A pan-tilt unit stands on this post, which joins its base to its head. Measured from the bench, the base offers a collar with a 37.1 mm bore that reaches up to 14.5 mm and flares out below 5.4 mm; the head's flat underside, 60 x 40.6 mm, lies at 200 mm. The post carries 20 kg of payload, a 150 N sideways push acting at 341.5 mm, and 12.5 N m of twist when the pan motor stalls, indoors or in dry weather outdoors, and 1,500 are needed a year.

Bending at the foot decides this piece, and a plain round tube handles it from any side. I saw it from 37 x 1.5 mm 6063-T6. The push gives 150 N x 338.5 mm = 50.8 N m at the lower end, and the section modulus is 1,427 mm³, so the stress is 36 MPa. That is low enough to weld both ends, although welding softens the temper there.

The tube runs from 3 mm to 200 mm. Stopping 3 mm above the bench leaves room in the collar's flare for a weld that doesn't touch the bench. At the top, 37 mm on a 40.6 mm flat leaves 1.8 mm each side for the fillet.

Eight beads at 9.5 mm height are pressed out through tube and collar together. They nest without play and share the twist and any pull with the weld.

CAD program (CadQuery, mm):

```python
"""Post."""

import math
import cadquery as cq

STAKES, STAKE_Z, STAKE_D, STAKE_HIGH = 8, 9.5, 5.5, 0.9
POST_D, POST_TOP = 37, 200
POST_FOOT = 3  # the tube ends inside the collar's bell mouth, which leaves room for the weld
POST_WALL = 1.5


def polar(radius, angle):
    return (radius * math.cos(math.radians(angle)), radius * math.sin(math.radians(angle)))


STAKE_ANGLES = [(k + 0.5) * 360 / STAKES for k in range(STAKES)]


def beads(radius):
    """The balls of the eight stake beads, standing proud of that radius."""
    ball = (STAKE_D ** 2 / 4 + STAKE_HIGH ** 2) / (2 * STAKE_HIGH)
    ring = cq.Workplane()
    for angle in STAKE_ANGLES:
        plane = cq.Plane(
            origin=(*polar(radius + STAKE_HIGH - ball, angle), STAKE_Z),
            normal=(*polar(1, angle), 0),
        )
        ring = ring.add(cq.Workplane(plane).sphere(ball))
    return ring.combine()


bore = (
    cq.Workplane("XY", origin=(0, 0, POST_FOOT))
    .circle(POST_D / 2 - POST_WALL)
    .extrude(POST_TOP - POST_FOOT)
)

result = (
    cq.Workplane("XY", origin=(0, 0, POST_FOOT))
    .circle(POST_D / 2)
    .extrude(POST_TOP - POST_FOOT)
    .union(beads(POST_D / 2))
    .cut(bore)
    .cut(beads(POST_D / 2 - POST_WALL))
)
```
